At the tail of a 10.7 kg robot a castor has to be hung between two side frames, and the rear shell needs something to be screwed to. Measure x from the middle, y backward and z from the ground.

- The castor's swivel stands at x = 0, y = 171. It is 79 mm high to the top of its 42 mm square plate, with holes on a 32 mm square. Its swing needs a clear circle of 120 mm, from the ground up to z = 63.
- The frames' inner faces are at x = ±80. They have 4.5 mm holes at y = 153 and 183, z = 64, for screws from outside.
- The shell is 3 mm thick. Its outer face slopes down to the rear at 32 degrees through y = 235, z = 61. Its M4 screws sit square to that slope at x = ±56, y = 208.
- Load: the robot's full weight, 105 N, on the castor.
- Number: 800 a year.

One bent sheet can serve castor, frames and shell. I take 3 mm aluminium 5052-H32, which bends well at a 4 mm radius and needs no paint indoors. With the full weight in the middle of the 160 mm span, 105 × 160 / 4 = 4,200 N mm. Across two castor holes 63 mm³ of section remains, so the stress is 67 MPa, about a third of yield.

The plate's underside lies at z = 79, straight on the castor's plate, with four 4.5 mm holes. A cheek turns down at each end and lies on the frame, well outside the castor's swing. Its two 5.4 mm holes take M4 clinch nuts, so the screws go in from outside with no loose nut to hold.

Two ears, 20 mm wide, bend down at 32 degrees from the rear edge. The bend is placed so that their upper faces touch the inside of the shell. They reach over the castor's swing, but their lowest edge, at z = 68, stays 5 mm above it. They carry clinch nuts too, so the shell's screws pull it on to flat metal.

The part in CadQuery (millimetres):

```python
"""Castor bridge. Its two ears lie under the tail's slope and carry the rear shell."""

import math
import cadquery as cq

BASE_L = 370
FLANK_R, FLANK_Y = 60, 75
SHELL_T = 3
TAIL_SLOPE, TAIL_END_Z, TAIL_SCREW_X, TAIL_SCREW_Y = 32, 61, 56, 208
FRAME_X = 80
BRIDGE_T = 3
BRIDGE_R = 4
CASTOR_Y, CASTOR_BRIDGE_Y, CASTOR_SCREW_YS, CASTOR_SCREW_Z, EAR_W, EAR_L = 171, (143, 193), (153, 183), 64, 20, 19
CASTOR_H = 79
CASTOR_HOLES = 32


def sin(degrees):
    return math.sin(math.radians(degrees))


def cos(degrees):
    return math.cos(math.radians(degrees))


def tan(degrees):
    return math.tan(math.radians(degrees))


TAIL_END = BASE_L - FLANK_Y - FLANK_R
TAIL_TOP = cq.Plane(origin=(0, TAIL_END, TAIL_END_Z), xDir=(1, 0, 0), normal=(0, sin(TAIL_SLOPE), cos(TAIL_SLOPE)))
SIDES = (-1, 1)


def corners(size, centre=(0, 0)):
    return [(centre[0] + i * size[0] / 2, centre[1] + j * size[1] / 2) for i in SIDES for j in SIDES]


CASTOR_BOLTS = corners((CASTOR_HOLES, CASTOR_HOLES), (0, CASTOR_Y))
TAIL_SCREWS = [(side * TAIL_SCREW_X, (TAIL_SCREW_Y - TAIL_END) / cos(TAIL_SLOPE)) for side in SIDES]


def flange(start, toward, up, width, leg, angle=90, t=BRIDGE_T, r=BRIDGE_R):
    """A bend and its leg. start: the middle of the line where the sheet's inner face begins to curve."""
    toward, up = cq.Vector(*toward), cq.Vector(*up)
    plane = cq.Plane(origin=cq.Vector(*start) + up * r, xDir=toward, normal=toward.cross(up))

    def bend(radius, turn, length=0):
        return (radius * sin(turn) + length * cos(angle), -radius * cos(turn) + length * sin(angle))

    return (
        cq.Workplane(plane)
        .moveTo(0, -r)
        .threePointArc(bend(r, angle / 2), bend(r, angle))
        .lineTo(*bend(r, angle, leg))
        .lineTo(*bend(r + t, angle, leg))
        .lineTo(*bend(r + t, angle))
        .threePointArc(bend(r + t, angle / 2), (0, -r - t))
        .close()
        .extrude(width / 2, both=True)
    )


half, front = FRAME_X - BRIDGE_T - BRIDGE_R, CASTOR_BRIDGE_Y[0]
corner = TAIL_END - (CASTOR_H + BRIDGE_T + SHELL_T / cos(TAIL_SLOPE) - TAIL_END_Z) / tan(TAIL_SLOPE)
back = corner - (BRIDGE_R + BRIDGE_T) * tan(TAIL_SLOPE / 2)
bridge = (
    cq.Workplane("XY", origin=(0, 0, CASTOR_H))
    .moveTo(0, (front + back) / 2)
    .rect(2 * half, back - front)
    .pushPoints(CASTOR_BOLTS)
    .circle(4.5 / 2)
    .extrude(BRIDGE_T)
)
for side in SIDES:
    bridge = bridge.union(
        flange((side * half, (front + back) / 2, CASTOR_H), (side, 0, 0), (0, 0, -1), back - front, 19)
    ).union(
        flange((side * TAIL_SCREW_X, back, CASTOR_H), (0, 1, 0), (0, 0, -1), EAR_W, EAR_L, TAIL_SLOPE)
    )
bridge = bridge.cut(
    cq.Workplane("YZ")
    .pushPoints([(y, CASTOR_SCREW_Z) for y in CASTOR_SCREW_YS])
    .circle(5.4 / 2)
    .extrude(3 * FRAME_X / 2, both=True)  # clinch nuts M4
)
bridge = bridge.cut(
    cq.Workplane(TAIL_TOP)
    .pushPoints(TAIL_SCREWS)
    .circle(5.4 / 2)
    .extrude(-2 * (SHELL_T + BRIDGE_T))  # clinch nuts M4
)

result = bridge
```
